The cap closes the rotating bell of a drone motor, joins it to the shaft and takes a propeller that the user fits by hand. It turns clockwise from above, at up to 9,000 rpm and 0.075 N·m, with 5.2 N of thrust.

Datum: motor axis, top of the magnet ring.
- Ring: 24 mm outside, 22.8 inside. The magnets in it reach in to radius 10.25 and up to z -1.6.
- Shaft: 3 mm; its 4.68 mm collar bears down at z 2.2, inside a 5.6 mm spring.
- Bearing shim, 4.5 mm across, top at z -0.7. The fixed tube round it, 9.2 mm across, ends at z -1. Windings reach z -0.7 within radius 9.4.
- Propeller: three legs at 120°, radius 6.6 to 8.1, each 25° wide. Their feet reach radius 9.1, with tops at z 2.7. On the counter-clockwise 10° of each foot a lug reaches radius 9.8 and rises 0.4 mm more. The propeller's disc starts at z 4.7.
- The mirrored propeller must not enter.
- 200,000 a year.

The feet must pass through the cap, turn under it and stay there, so the cap carries three curved slots. Each has an entry window, a neck from radius 6.3 to 8.3 that the leg slides along for 30°, and a blind end. There a pocket out to radius 10.1 receives the rising lug and stops it from turning back. Drag pushes the propeller counter-clockwise against the cap, into the blind end.

The window reaches radius 10.1 only where this propeller's lug enters, and 9.25 elsewhere. A mirrored lug, at radius 9.8, lands on the cap.

Die-cast aluminium A380 keeps the bell light and can form the slots without machining. Upright walls would drag on the die, so the slots widen upward by 3°, 0.06 mm a side; the radii above hold at the underside. The top is 1.2 mm thick and lies at z 3.9. A 1.3 mm spigot centres the magnet ring.

The middle is dished to z 2.2 for collar and spring. Below it a boss runs down to the bearing shim. Its bore is reamed to 2.99 mm, a 0.01 mm press on the shaft.

CAD program (FreeCAD, mm):

```python
"""CW motor cap. z counts from the motor's seat, 14 mm below the top of the magnet ring."""

import math
import FreeCAD as App
import Part
from FreeCAD import Vector

BELL_R = 12
CAP_Z = 14
CAP_TOP = 17.9
CAP_T = 1.2
TUBE_TOP = 13
CAP_BORE = 2.99
SHIM = (3.05, 4.5, 0.3)  # bore, outside, thickness; keeps the cap off the bearing's outer ring
HOOKS, HOOK_HALF, TWIST = (90, 210, 330), 12.5, 30  # bayonet, degrees
SLOT_IN, SLOT_MID, SLOT_STEP, SLOT_OUT = 6.3, 8.3, 9.25, 10.1  # the entry windows are stepped, so the other hand's lugs land on the cap
SLOT_DRAFT = 3  # degrees; the slots widen upward, to leave the die


def outline(points):
    """A closed wire in the XZ plane through (x, z, corner radius)."""
    at = [Vector(x, 0, z) for x, z, _ in points]
    ends = []
    for k, (_, _, r) in enumerate(points):
        place, middle = at[k], None
        start = end = place
        if r:
            a = (place - at[k - 1]).normalize()
            b = (at[(k + 1) % len(at)] - place).normalize()
            turn = a.getAngle(b)
            reach = r * math.tan(turn / 2)
            start, end = place - a * reach, place + b * reach
            middle = place + (b - a).normalize() * (reach * math.tan(turn / 4))
        ends.append((start, end, middle))
    edges = []
    for (start, end, middle), following in zip(ends, ends[1:] + ends[:1]):
        if middle is not None:
            edges.append(Part.Arc(start, middle, end).toShape())
        edges.append(Part.LineSegment(end, following[0]).toShape())
    return Part.Wire(edges)


def turned(profile):
    """A solid of revolution from (radius, height) or (radius, height, corner radius)."""
    face = Part.Face(outline([(*p, 0)[:3] for p in profile]))
    return face.revolve(Vector(0, 0, 0), Vector(0, 0, 1), 360)


def slot_wire(a, z):
    """Plan of one slot at height z: true to size at the underside of the cap's top, wider above it by the draft."""
    wider = (z - CAP_TOP + CAP_T) * math.tan(math.radians(SLOT_DRAFT))
    # Angle of each end wall, and the way it leans
    start, step, shut = (a - TWIST - HOOK_HALF - 1, -1), (a - TWIST + 1, -1), (a - TWIST + HOOK_HALF + 1, 1)
    pocket, end = (a + 1, -1), (a + HOOK_HALF + 0.8, 1)
    arcs = []
    for r, *walls in ((SLOT_IN - wider, start, end), (SLOT_OUT + wider, end, pocket), (SLOT_MID + wider, pocket, shut), (SLOT_OUT + wider, shut, step), (SLOT_STEP + wider, step, start)):
        first, last = (math.radians(angle) + way * math.asin(wider / r) for angle, way in walls)
        arcs.append([Vector(r * math.cos(t), r * math.sin(t), z) for t in (first, (first + last) / 2, last)])
    edges = []
    for arc, following in zip(arcs, arcs[1:] + arcs[:1]):
        edges.append(Part.Arc(*arc).toShape())
        edges.append(Part.LineSegment(arc[-1], following[0]).toShape())
    return Part.Wire(edges)


SPRING_SEAT = CAP_TOP - CAP_T - 0.5


def bayonet_slots(z0=CAP_TOP - CAP_T - 0.4, z1=CAP_TOP + 1):
    """Entry window, neck and end pocket for each foot of a clockwise hub."""
    return [Part.makeLoft([slot_wire(a, z) for z in (z0, z1)], True, True) for a in HOOKS]


def make_cw_motor_cap():
    under, bore, foot = CAP_TOP - CAP_T, CAP_BORE / 2, TUBE_TOP + SHIM[2]
    cap = turned([(bore, SPRING_SEAT - 0.25), (bore + 0.25, SPRING_SEAT), (4.2, SPRING_SEAT, 0.5), (4.4, CAP_TOP), (BELL_R - 0.1, CAP_TOP, 0.5), (BELL_R, CAP_Z), (BELL_R - 0.62, CAP_Z), (BELL_R - 0.66, CAP_Z - 1.3), (10.35, CAP_Z - 1.3),
                  (10.15, under), (5.7, under, 0.4), (5.5, SPRING_SEAT - 1.3, 0.5), (3.75, SPRING_SEAT - 1.3, 0.5), (3.6, foot), (bore, foot)])
    return cap.cut(bayonet_slots())


result = make_cw_motor_cap()
Part.show(result)
```
